On a welding robot's tool flange, this bracket holds the torch ahead of a yoke, in line with the last axis. The torch's cable comes straight out of the flange along that axis and must stay clear.

Datum: the yoke's front face and the tool axis.
- Yoke: 30 mm wide here, its lower edge 70 mm below the axis. Two M6 screws come through it 60 mm below, 8 mm to each side. Two 4 mm dowels sit 48 mm below, 9 mm to each side.
- Torch seat: a spacer rests 42 mm below the axis, from 66 to 116 mm ahead. Two M6 screws pass up into it on the centreline at 84 and 102 mm. Two 4 mm dowels stand at 78 mm (9 mm to one side) and 110 mm (9 mm to the other).
- Load: a torch of 1.6 kg centred 155 mm ahead, up to 110 N in fast moves.
- The torch must return to the same place after removal.
- 400 a year.

With the torch on the axis and the cable behind it, the arm has to run below both. Its top is one flat face 42 mm under the axis, 118 mm long and 30 mm wide.

The root is 28 mm deep, because the dowels and the screws need a row each. Ahead of it 15 mm is enough: where the thin part starts, 110 N on 128 mm gives 14 N m, and 14,000 / (30 × 15² / 6) = 12.4 MPa. An 11 mm radius eases the step.

The profile is the same across the whole width, so it is milled from 6061-T6 flat bar and then drilled from the end and the top. That needs no tooling.

For the torch seat's dowels there is one round hole and one short slot that points at it. The pair fixes the torch's place and direction without binding on small errors of spacing.

CAD program (build123d, mm):

```python
"""Torch arm.

The tool axis is x, pointing ahead, and z points up. The yoke's front face lies at x = 152, not at the origin.
"""

import math
from collections import namedtuple
from build123d import *

TOOL_FACE = 120
LEAD_IN = 0.5
PITCH = {3: 0.5, 4: 0.7, 5: 0.8, 6: 1, 8: 1.25, 10: 1.5, 16: 2}
CLEAR = {3: 3.4, 4: 4.5, 5: 5.5, 6: 6.6, 8: 9, 10: 11, 16: 18}
Flat = namedtuple("Flat", "way level spots height")  # a milled face between two corners, R10
Seat = namedtuple("Seat", "way level spots d height cored fit", defaults=(0, False))  # a round recess, from its floor
Holes = namedtuple("Holes", "way level spots d depth kind", defaults=("drill",))  # drill, tap or ream, from the mouth
Slot = namedtuple("Slot", "way level spots d height")  # a straight cut between two spots, from its floor
FLAT_CORNER = 10


def seat(way, level, spot=(0, 0)):
    """The place at a spot of a face, with its z along way."""
    axis, sign = "XYZ".index(way[1]), int(way[0] + "1")
    origin = [*spot[:axis], level, *spot[axis:]]
    return Location(Plane(origin, (0, 1, 0) if axis == 0 else (1, 0, 0), [sign * (k == axis) for k in range(3)]))


def box(u0, v0, u1, v1, r):
    return [(u0, v0, r), (u1, v0, r), (u1, v1, r), (u0, v1, r)]


def outline(corners, inset=0):
    """The face inside corners (u, v, radius), which run anticlockwise, less an inset all round."""
    bends = []
    for before, (u, v, r), after in zip([corners[-1], *corners], corners, [*corners[1:], corners[0]]):
        here = Vector(u, v)
        a, b = (here - Vector(before[:2])).normalized(), (Vector(after[:2]) - here).normalized()
        turn = math.atan2(a.cross(b).Z, a.dot(b))
        side, inward = math.copysign(1, turn), Vector(-a.Y - b.Y, a.X + b.X).normalized()
        here += inward * (inset / math.cos(turn / 2))
        r = max(r - side * inset, 1) if r else 0
        run = r * abs(math.tan(turn / 2))
        bends.append((here - a * run, here + inward * (side * r * (1 / math.cos(turn / 2) - 1)), here + b * run))
    edges = []
    for bend, following in zip(bends, [*bends[1:], bends[0]]):
        if (bend[0] - bend[2]).length > 1e-6:
            edges.append(Edge.make_three_point_arc(*bend))
        if (following[0] - bend[2]).length > 1e-6:
            edges.append(Edge.make_line(bend[2], following[0]))
    return Face(Wire(edges))


def prism(plane, corners, length, inset=0):
    return Solid.extrude(plane * outline(corners, inset), plane.z_dir * length)


def turned(profile, at=Location()):
    """A body of revolution about the z of a place, from corners (r, z) or (r, z, radius), anticlockwise."""
    return at * Solid.revolve(Plane.XZ * outline([(*p, 0)[:3] for p in profile]), 360, Axis.Z)


def dowel_seats(way, face, spots, d=4.02, depth=5):
    """A hole for the first of two dowels, and for the second a short slot that points at it."""
    first, second = (Vector(s) for s in spots)
    ends = [tuple(second + (first - second).normalized() * play)[:2] for play in (-0.5, 0.5)]
    return [Holes(way, face, spots[:1], d, depth, "ream"), Slot(way, face - int(way[0] + "1") * depth, ends, d, depth)]


def machine(features, frame=Location()):
    """Cuts the features from the part that is being built."""
    for f in features:
        if isinstance(f, Flat):
            at = seat(f.way, f.level)
            a, b = (Plane(at).to_local_coords(seat(f.way, f.level, s).position) for s in f.spots)
            cutters = [prism(Plane(at), box(min(a.X, b.X), min(a.Y, b.Y), max(a.X, b.X), max(a.Y, b.Y), FLAT_CORNER), f.height)]
        elif isinstance(f, Slot):
            a, b = (seat(f.way, f.level, s).position for s in f.spots)
            cutters = [prism(Plane(a, b - a, Plane(seat(f.way, 0)).z_dir), box(-f.d / 2, -f.d / 2, (b - a).length + f.d / 2, f.d / 2, f.d / 2), f.height)]
        else:
            r = f.d / 2
            if isinstance(f, Seat):
                mouth = [(r, f.height - LEAD_IN), (r + LEAD_IN, f.height)] if f.fit else [(r, f.height)]
                profile = [(0, 0), (r, 0), *mouth, (0, f.height)]
            elif f.kind == "tap":
                core, floor = r - PITCH[f.d] / 2, -f.depth - 4 * PITCH[f.d]
                profile = [(0, floor), (core, floor), (core, -f.depth), (r, -f.depth), (r, 0), (0, 0)]
            else:
                profile = [(0, -f.depth), (r, -f.depth), (r, 0), (0, 0)]
            cutters = [turned(profile, seat(f.way, f.level, s)) for s in f.spots]
        add([frame * cutter for cutter in cutters], mode=Mode.SUBTRACT, clean=False)


INSULATOR_T = 6
INSULATOR_PILOT = 2
DISC_T = 12
DISC_X = TOOL_FACE + INSULATOR_T - INSULATOR_PILOT
YOKE_X = DISC_X + DISC_T
YOKE_T = 16
TORCH_ARM_X = YOKE_X + YOKE_T
ROOT_DOWELS = [(-9, -48), (9, -48)]
SENSOR_DOWELS = [(230, -9), (262, 9)]
SENSOR_PAD = -27
TORCH_ARM_W, TORCH_ARM_Z, TORCH_ROOT_Z = 30, (-57, -42), -70
TORCH_ARM = [(TORCH_ARM_X, TORCH_ROOT_Z, 0), (170, TORCH_ROOT_Z, 3), (179, TORCH_ARM_Z[0], 11), (270, TORCH_ARM_Z[0], 1), (270, TORCH_ARM_Z[1], 1), (TORCH_ARM_X, TORCH_ARM_Z[1], 0)]
SENSOR_THREADS = Holes("-Z", SENSOR_PAD, [(236, 0), (254, 0)], 6, 12, "tap")
TORCH_ARM_THREADS = Holes("-X", TORCH_ARM_X, [(-8, -60), (8, -60)], 6, 12, "tap")
TORCH_ARM_DOWELS = Holes("-X", TORCH_ARM_X, ROOT_DOWELS, 3.98, 7, "ream")
TORCH_ARM_FEATURES = [TORCH_ARM_THREADS, TORCH_ARM_DOWELS, *dowel_seats("+Z", TORCH_ARM_Z[1], SENSOR_DOWELS), Holes("+Z", TORCH_ARM_Z[1], SENSOR_THREADS.spots, CLEAR[6], 15)]
plane = Plane.XZ.offset(-TORCH_ARM_W / 2)
corners = TORCH_ARM
length = TORCH_ARM_W
features = TORCH_ARM_FEATURES

with BuildPart() as bar:
    add(prism(plane, corners, length))
    machine(features)

result = bar.part
```
